Three large servo motors on a welding robot carry their encoders at the back, where tools, hands and spatter can hit them. Each encoder needs a protective cap.

Datum: the flat rear face of the motor's brake, centred on the shaft.

- The brake's face is an octagon, at least 100 mm across flats. The cap must not stand out beyond it.
- The encoder is 60 mm in diameter and 34 mm high.
- Its end face has two M4 threads, 8 mm deep, 20 mm each side of centre. These are the only fixing points.
- Fixing forces must not press on the encoder's rim or pull the cap out of shape.
- Cables leave from the motor's side, not here.
- The cap is taken off for service, and should be easy to see.
- 1,200 a year.

At 1,200 a year, for several years, a simple two-part mould pays. ABS is tough enough for knocks, and its colour goes right through.

The cap follows the brake's octagon. It is 98 mm across flats at the rim, draws in to 80 mm at 17 mm height and closes at 40 mm. Walls are about 2.5 mm. Inside, there is at least 5 mm round the encoder and 3.5 mm above it, so a knock on the wall does not reach it directly.

Two round pillars, 8 mm across, hang from the top and end at 34 mm, exactly on the encoder's end face. The M4 screws clamp through these pillars, to keep the thin top from being bent. The rim stands 0.5 mm clear of the brake's face, so that only the pillars bear: with the rim on the face too, a pillar moulded 0.2 mm short would let its screw pull the top down by as much. An M4x12 screw passes 6 mm of plastic and has 6 mm of thread.

All walls lean inward toward the top and the screw holes taper from 4.7 to 4.5 mm, so the part leaves a mould that opens at the rim without slides.

The part in build123d (millimetres):

```python
"""Encoder cap."""

import math
from collections import namedtuple
from build123d import *

Key = namedtuple("Key", "size length sunk")  # DIN 6885 A
KEY_6 = Key(6, 25, 3.5)
Servo = namedtuple("Servo", "side pilot circle bolt shaft reach flange stator brake encoder_d encoder rotor_d key key_z socket plugs")
SERVO_1000 = Servo(100, 95, 115, 8, 19, 55, 12, 128, 46, 60, 34, 52, KEY_6, 36, (26, 22), ("M17 6", "M12 8"))


def up(z):
    return Pos(0, 0, z)


def outline(points):
    """A closed wire through corners (x, y) or (x, y, radius)."""
    at, ends, edges = [Vector(p[0], p[1]) for p in points], [], []
    for k, p in enumerate(points):
        a, b = (at[k - 1] - at[k]).normalized(), (at[(k + 1) % len(at)] - at[k]).normalized()
        r, half = p[2] if len(p) > 2 else 0, math.acos(max(-1, a.dot(b))) / 2
        ends.append([at[k] + way * (r / math.tan(half)) for way in (a, b)])
        edges.append([Edge.make_three_point_arc(ends[k][0], at[k] + (a + b).normalized() * (r / math.sin(half) - r), ends[k][1])] if r else [])
    return Wire([e for k, arc in enumerate(edges) for e in (*arc, Edge.make_line(ends[k][1], ends[(k + 1) % len(at)][0]))])


def turn(profile, face=Pos(), mode=Mode.ADD):
    """A revolve of (radius, z) corners about the face's z."""
    add(face * Solid.revolve(Plane.XZ * Face(outline(profile)), 360, Axis.Z), mode=mode)


CAP_SHAPE, CAP_WALL, CAP_BOLTS = [(0.5, 98), (5, 97.7), (17, 80), (37, 76), (40, 71)], 2.5, [(-20, 0), (20, 0)]  # height, across flats; the rim clears the brake by 0.5, so only the pillars bear


def octagon(flats, r=0):
    reach = flats / 2 / math.cos(math.pi / 8)
    return [(reach * math.cos(math.pi * (2 * k + 1) / 8), reach * math.sin(math.pi * (2 * k + 1) / 8), r) for k in range(8)]


def cap_outside():
    with BuildPart() as cap:
        add(Solid.make_loft([up(z) * outline(octagon(flats, 8)) for z, flats in CAP_SHAPE], ruled=True))
    return cap.part


def cap_inside():
    """The room under an encoder cap, with the pins that form its screw holes."""
    top = CAP_SHAPE[-1][0]
    with BuildPart() as room:
        add(Solid.make_loft([up(z) * outline(octagon(flats, 5.5)) for z, flats in ((0, 93), (4, 92.2), (16, 75.2), (top - CAP_WALL, 69.5))], ruled=True))
        fillet(room.edges().group_by(Axis.Z)[-1], 1.5)
        for at in CAP_BOLTS:
            turn([(0, SERVO_1000.encoder), (3.9, SERVO_1000.encoder), (4.1, top), (0, top)], Pos(*at), Mode.SUBTRACT)
            turn([(0, 30), (2.45, 30), (2.25, top), (0, top)], Pos(*at))
    return room.part


with BuildPart() as cap:
    add(cap_outside())
    add(cap_inside(), mode=Mode.SUBTRACT)

result = cap.part
```
